A child poses the arms of this toy robot by hand, and the part is the body-side half of the right arm, with the pivot on it. Measured from the centre of the shoulder ball along the pivot axis, the chest wall lies from 15.75 to 18.75 mm with a 16.4 mm hole that opens in a seam; behind it a rubber ring of 2.5 mm cord must be squeezed to 2.1 mm, and fixed stops above and below the axis, 11.9 to 14.5 mm from it, must end a swing of 107 degrees. The outer half of the arm meets it on the plane through the datum, and together they trap a claw, 32.4 mm across with a 35.2 mm flange, at a cuff 61.3 mm ahead and 73.7 mm below that points 32 degrees down; loads are 2 N m about the pivot and a 90 N pull on the claw, straight away from the ball's centre, and 100,000 are made a year.

The chest opens in a seam at the pivot, so the arm can carry its own flange and be laid in; no separate pivot is needed. I mould the half and its stub in one piece of ABS.

The stub is 16 mm across with a 21 mm flange, whose face lies 2.1 mm behind the chest wall to squeeze the ring. A groove 0.5 mm deep keeps the ring against the flange. The 90 N pull acts about 17 mm from the wall's middle, or 1,550 N mm. At the groove, with its 11.4 mm bore, that is 7 MPa.

A lug on the flange, 73 degrees wide and 14.5 mm in radius, leaves 107 degrees between the stops. Forcing it with 2 N m puts about 150 N on a stop.

The stub's 11 mm bore keeps its wall even and lets a driver reach the screw in the ball. Two more screws sit behind the cuff. The shell is 1.6 mm thick, and 2.6 mm in the slim upper arm. A groove in the cuff traps the claw's flange.

CAD program (build123d, mm):

```python
"""Right arm inner. Origin in the ball's centre, x to the back, y up, z along the pivot; drawn as the left arm's half and mirrored at the end, so that the stub points to +z."""

import math
from functools import cache
from build123d import *

OUTER, INNER = 1, -1
WALL, RIB = 1.6, 1.0
CORNER_R, ROOT_R = 0.8, 0.4  # inside corners: between walls, and at the roots of ribs and bosses
DRAFT = 0.6
LIP, LIP_PLAY = 1.0, 0.1  # one half of each shell has a lip, the other a rebate
GROOVE_W, GROOVE_DEPTH = 0.8, 0.4
SCREW = (2.6, 8)
BOSS_D = 5.2
WELL_D = 5.6
WELL_TUBE_D = 7.6
RING_CORD = 2.5
RING_GAP = 2.1
RING_GROOVE = 0.5
BEARING_T = 3
FLANGE_T = 2.6
BALL_R, BALL_HALF, BALL_IN, BALL_OUT, DISC_D = 25.8, 21.2, 15.7, 17, 28.6
UPPER_R, UPPER_WALL, UPPER_PATH = 8.3, 2.6, [(-5.5, -18), (-8.5, -33), (-19, -49)]
CUFF_AT, FORE_DIP = (-61.3, -73.7), 32
FORE_PROFILE = [(-56, 14.2), (-44, 17.3), (-28, 20.3), (-13, 21.2), (0, 18.8)]  # from the elbow to the cuff: place, radius
FORE_SCREW_AT = (-19.5, 13.3)  # behind the cuff, above and below the forearm's axis
STUB_D, STUB_BORE, STUB_FLANGE_D, STUB_LUG_R, SWING = 16, 11, 21, 14.5, (-4, 103)
CLAW_R = 16.2
CLAW_FLANGE_R = 17.6


def tan(degrees):
    return math.tan(math.radians(degrees))


def thickened(wall, to=BEARING_T):
    """The same depth under the skin, where the wall is thicker; the lip keeps its outer edge."""
    return wall + (to - WALL) * (wall >= WALL)


def outline(corners, radius=0):
    """A closed outline; radius: one for all corners, or one for each."""
    face = Face(Wire.make_polygon(corners))
    for corner, r in zip(corners, radius if isinstance(radius, (list, tuple)) else [radius] * len(corners)):
        if r:
            face = face.fillet_2d(r, [face.vertices().sort_by_distance(Vector(corner))[0]])
    return face.outer_wire()


def oblong(x0, x1, y0, y1, radius=0, less=0):
    return outline([(x0 + less, y0 + less), (x1 - less, y0 + less), (x1 - less, y1 - less), (x0 + less, y1 - less)], radius and max(radius - less, 0.3))


def sector(radius, start, end):
    return Wire([Edge.make_line((0, 0), polar(radius, start)), Edge.make_three_point_arc(*(polar(radius, a) for a in (start, (start + end) / 2, end))), Edge.make_line(polar(radius, end), (0, 0))])


def half_section(profile):
    """The sketch of a turned piece, from (radius, height); a pair of points stands for an arc through the first to the second."""
    edges, last = [], profile[0]
    for step in [*profile[1:], profile[0]]:
        points = step if isinstance(step[0], tuple) else (step,)
        if points[-1] != last:
            edges.append(Edge.make_three_point_arc(last, *points) if len(points) == 2 else Edge.make_line(last, *points))
        last = points[-1]
    return Plane((0, 0, 0), (*polar(1, 37), 0), (*polar(1, -53), 0)) * Face(Wire(edges))


def spun(profile, plane=Plane.XY):
    return plane * Solid.revolve(half_section(profile), 360, Axis.Z)


def prism(shape, start, end, plane=Plane.XY):
    """An outline drawn straight along a plane's normal."""
    return Solid.extrude(plane.offset(start) * (Face(shape) if isinstance(shape, Wire) else shape), plane.z_dir * (end - start))


def tapered(levels, plane=Plane.XY, ruled=True):
    """A solid through outlines, given as (height, outline)."""
    return Solid.make_loft([plane.offset(height) * wire for height, wire in levels], ruled)


def peg(plane, d, start, end, draft=DRAFT, at=(0, 0)):
    """A round pin, boss or hole along a plane's normal: d across at start, and wider by its draft toward end."""
    return spun([(0, start), (d / 2, start), (d / 2 + abs(end - start) * tan(draft), end), (0, end)], plane.shift_origin(plane.from_local_coords((*at, 0))))


def blade(plane, x0, x1, y0, y1, start, end, draft=DRAFT, radius=0):
    """A rib, block or pocket along a plane's normal, wider by its draft toward end."""
    if not draft:
        return prism(oblong(x0, x1, y0, y1, radius), start, end, plane)
    x0, x1, y0, y1 = *sorted((x0, x1)), *sorted((y0, y1))
    return tapered([(start, oblong(x0, x1, y0, y1, radius)), (end, oblong(x0, x1, y0, y1, radius, -abs(end - start) * tan(draft)))], plane)


def cut(*shapes):
    add(shapes, mode=Mode.SUBTRACT)


def sharp_edges(shape, hollow=True):
    """The sharp edges that lie in the hollows of a shape, or those that stand out."""
    met, found = {}, ShapeList()
    for face in shape.faces():
        for edge in face.edges():
            met.setdefault(edge, []).append((face, edge))
    for (face, edge), (other, _) in (pair for pair in met.values() if len(pair) == 2):
        a, b = face.normal_at(edge @ 0.5), other.normal_at(edge @ 0.5)
        if a.get_angle(b) > 40 and (a.cross(b).dot(edge % 0.5) < 0) == hollow:
            found.append(edge)
    return found


def boss(screw, floor=WALL, length=60, d=BOSS_D):
    return peg(screw, d, -floor, -floor - length)


def pilot(screw, depth, floor=WALL, size=SCREW):
    """The hole that a screw cuts its thread in, with a lead-in."""
    r = round(0.8 * size[0], 1) / 2 + 0.05
    return spun([(0, -floor), (r + 0.3, -floor), (r, -floor - 0.4), (r - (depth - 0.4) * tan(DRAFT), -floor - depth), (0, -floor - depth)], screw)


def cored_pilot(screw, room):
    """A pilot that runs on to the inner face of the shell, so that its boss leaves no sink in the skin."""
    hits = room.find_intersection_points(Axis(screw.origin, -screw.z_dir))
    return pilot(screw, max(-screw.to_local_coords(point).Z for point, _ in hits) - WALL)


def ring_groove(radius, flange):
    """For a section: the groove that keeps a friction ring against its flange."""
    floor = radius - RING_GROOVE
    return (floor, flange), (floor, flange + 0.7 * RING_CORD), (radius, flange + 0.7 * RING_CORD + RING_GROOVE)


def well_tube(screw, length=75, d=WELL_TUBE_D):
    return peg(screw, d, -WALL, length)


def well(screw, length=80, d=WELL_D):
    """A sunk seat for a screw's head."""
    r = SCREW[0] / 2 + 0.15
    return spun([(0, -WALL), (r, -WALL), (r, 0), (d / 2, 0), (d / 2 + length * tan(DRAFT), length), (0, length)], screw)


def seam_ring(body, outer, inner, plane):
    """The part of a shell's seam that lies between two depths in its wall."""
    faces = [[f for f in body(wall).faces() if all(abs(plane.to_local_coords(p).Z) < 1e-3 for p in (f.center(), *map(Vector, f.vertices())))] for wall in (outer, inner)]
    return Face(faces[0][0].outer_wire()).cut(*faces[1]).faces()


def lip(ring, way):
    return [Solid.extrude(face, Vector(way) * LIP) for face in ring((WALL + LIP_PLAY) / 2, WALL)]


def rebate(ring, way, wide=0.6):
    return [Solid.extrude(face, Vector(way) * (LIP + 0.2)) for face in ring((WALL - LIP_PLAY) / 2, WALL + wide)]


CHEST_SIDE = -BALL_IN - 0.05
STUB_END = CHEST_SIDE - BEARING_T - RING_GAP
CUFF_PLANE = Plane((*CUFF_AT, 0), (0, 0, 1), (*polar(-1, FORE_DIP), 0))
FORE_SCREWS = [Plane(CUFF_PLANE.from_local_coords((-WALL, v, FORE_SCREW_AT[0])), z_dir=(0, 0, -1)) for v in (FORE_SCREW_AT[1], -FORE_SCREW_AT[1])]
BALL_SCREW = Plane((0, 0, -WALL), z_dir=(0, 0, -1))
CLAW_FLANGE, CLAW_FLAT = (-2, -3.2), 16.3  # the flat keeps the claw from turning


@cache
def arm_body(wall=0):
    """Ball, upper arm and forearm as one solid, or the room in them."""
    (back, back_r), (_, cuff_r) = FORE_PROFILE[0], FORE_PROFILE[-1]
    thick = thickened(wall, UPPER_WALL)  # the upper arm, and the elbow's end wall that it enters
    with BuildPart() as arm:
        with BuildSketch(Plane.XZ.rotated((0, 0, 50))):
            Ellipse(BALL_R - wall, BALL_HALF - wall)
            with Locations((0, wall - BALL_IN)):
                Rectangle(BALL_R + 1, BALL_IN + BALL_OUT - 2 * wall, align=Align.MIN, mode=Mode.INTERSECT)
        revolve(axis=Axis.Z)
        with BuildLine() as path:
            ThreePointArc(*UPPER_PATH)
        with BuildSketch(Plane(path.line @ 0, (0, 0, 1), path.line % 0)):
            Circle(UPPER_R - thick)
        sweep(path=path.line)
        with BuildSketch(Plane(CUFF_PLANE.origin, (0, 0, 1), -CUFF_PLANE.y_dir)) as forearm:
            with BuildLine():
                Spline(*[(r - wall, w + thick * (w == back) - wall * (w == 0)) for w, r in FORE_PROFILE])
                Polyline((cuff_r - wall, -wall), (4, 2.5 - wall), (0, 2.5 - wall), (0, back - 3 + thick), (1, back - 3 + thick), (back_r - wall, back + thick))
            make_face()
            fillet(forearm.vertices().sort_by_distance((back_r, back))[0], 3.5 - wall + 2 * (thick - wall))
        revolve(axis=Axis(CUFF_PLANE.origin, CUFF_PLANE.z_dir))
    return arm.part.solid()


def arm_seam(outer, inner):
    return seam_ring(lambda wall: arm_body(wall).split(Plane.XY), outer, inner, Plane.XY)


def cuff_seat(grow=0):
    """The cuff's mouth, with the groove for the claw's flange."""
    (front, back), mouth, groove = CLAW_FLANGE, CLAW_R + 0.2 + grow, CLAW_FLANGE_R + 0.2
    with BuildPart() as seat_:
        revolve(half_section([(0, front + 0.25), (mouth, front + 0.25), (groove, front + 0.05), (groove, back - 0.05), (14.8, back - 0.45), (14.8, -8), (0, -8)]), Axis.Z)
        for side in (OUTER, INNER):
            split(bisect_by=Plane((0, CLAW_FLAT + 0.3, 0), z_dir=(side * tan(DRAFT), 1, 0)), keep=Keep.BOTTOM)
        add(peg(Plane.XY, 2 * mouth, front + 0.25, 8, 0))
    return CUFF_PLANE * seat_.part


@cache
def arm_half(side):
    with BuildPart() as room:
        add(arm_body(WALL))
        cut(spun([(0, 4), (25, 4), (25, -6.4), (5, -3.6), (0, -3.6)], CUFF_PLANE))  # the cuff's end wall
        if side == OUTER:
            cut(*(boss(screw, length=30) for screw in (BALL_SCREW, *FORE_SCREWS)))
            cut(*(blade(Plane.XY.rotated((0, 0, turn)), -BALL_R, BALL_R, -RIB / 2, RIB / 2, BALL_OUT - 6, BALL_OUT + 3) for turn in (0, 90)))  # four ribs brace the ball's boss
        else:
            cut(*(well_tube(screw, 30) for screw in FORE_SCREWS), peg(BALL_SCREW, STUB_BORE + 2.6, -WALL, 30))
            split(bisect_by=Plane.XY.offset(0.5), keep=Keep.BOTTOM)
            fillet(room.faces().filter_by(Plane.XY).sort_by(Axis.Z)[0].outer_wire().edges(), WALL)  # round the ball's flat
            fillet(sharp_edges(room.part, hollow=False).filter_by_position(Axis.Z, -BALL_IN - 5, -WALL), ROOT_R)
    with BuildPart() as half:
        add(arm_body())
        split(bisect_by=Plane.XY, keep=Keep.TOP if side == OUTER else Keep.BOTTOM)
        cut(room.part)
        if side == OUTER:
            add(lip(arm_seam, (0, 0, -1)))
            cut(*(cored_pilot(screw, arm_body(WALL)) for screw in (BALL_SCREW, *FORE_SCREWS)))
            cut(spun([(DISC_D / 2, BALL_OUT), (DISC_D / 2 - 0.1, BALL_OUT - GROOVE_DEPTH), (DISC_D / 2 - GROOVE_W + 0.1, BALL_OUT - GROOVE_DEPTH), (DISC_D / 2 - GROOVE_W, BALL_OUT)]))
        else:
            cut(*rebate(arm_seam, (0, 0, -1)))
            flange, end = STUB_FLANGE_D / 2, STUB_END - FLANGE_T  # its ring goes on over a fitting cone and the flange's lead-in
            revolve(half_section([(0, end), (flange - 1, end), (flange, end + 1), (flange, STUB_END), *ring_groove(STUB_D / 2, STUB_END), (STUB_D / 2, -BALL_IN), (0, -BALL_IN)]), Axis.Z)
            fillet([edge for edge in sharp_edges(half.part).filter_by(GeomType.CIRCLE) if round(edge.arc_center.Z, 2) in (-BALL_IN, round(STUB_END, 2))], ROOT_R)  # both roots of the stub
            add(prism(sector(STUB_LUG_R, 90 + SWING[1], 270 + SWING[0]), STUB_END, STUB_END - FLANGE_T))  # the lug that meets the chest's stops
            cut(*(well(screw, 30) for screw in FORE_SCREWS), well(BALL_SCREW, 30, STUB_BORE))
            fillet(sharp_edges(half.part).sort_by_distance(BALL_SCREW.origin)[0], CORNER_R)
        cut(cuff_seat())
    return half.part


piece = arm_half(INNER)
about = Plane.XY

with BuildPart() as image:
    add(piece)
    mirror(about=about, mode=Mode.REPLACE)

result = image.part
```
